Where a wheel drive is screwed into the side of a robotic mower's chassis, rain and hose water must not get past the joint. The chassis ends there in a tube whose face is a flat ring, 46.6 mm inside and 53.8 mm outside. The drive's flat flange stops 1.35 mm in front of it, resting on four screw bosses of 8.4 mm on a 50 mm square about the same axis, and a 46.2 mm spigot on the flange passes into the tube. The joint stands still and is opened only for repair; 60,000 seals are needed a year.

The bosses fix the gap at 1.35 mm, so the seal only has to be thicker than that, soft and watertight in itself. Closed-cell EPDM sponge sheet of 2 mm is squeezed by about a third; open-cell foam would still let water through at that squeeze. The EPDM sponge follows the small waves of two moulded faces without bending the flange between its screws.

The ring is 54 mm outside and 47 mm inside, which covers the tube's face almost fully with a band 3.5 mm wide. Its bore clears the 46.2 mm spigot by 0.4 mm all round. It can therefore be slipped over the spigot first and stays there while the drive is pushed in.

The screw bosses begin 31 mm from the axis and the ring ends at 27 mm, so it needs no holes or notches and fits at any angle. Two concentric cuts from sheet make it whole, with no splice.

CAD program (FreeCAD, mm):

```python
"""Flange gasket."""

import FreeCAD as App
import Part
from FreeCAD import Vector

SOCKET_BORE = 46.4
SOCKET_D = 54
GASKET = 2


def ring(d, bore, start, end):
    """A sleeve about z, from start to end."""
    base = Vector(0, 0, start)
    outside = Part.makeCylinder(d / 2, end - start, base)
    return outside.cut(Part.makeCylinder(bore / 2, end - start, base))


FLANGE_GASKET = (SOCKET_D, SOCKET_BORE + 0.6)

result = ring(*FLANGE_GASKET, 0, GASKET)
Part.show(result)
```
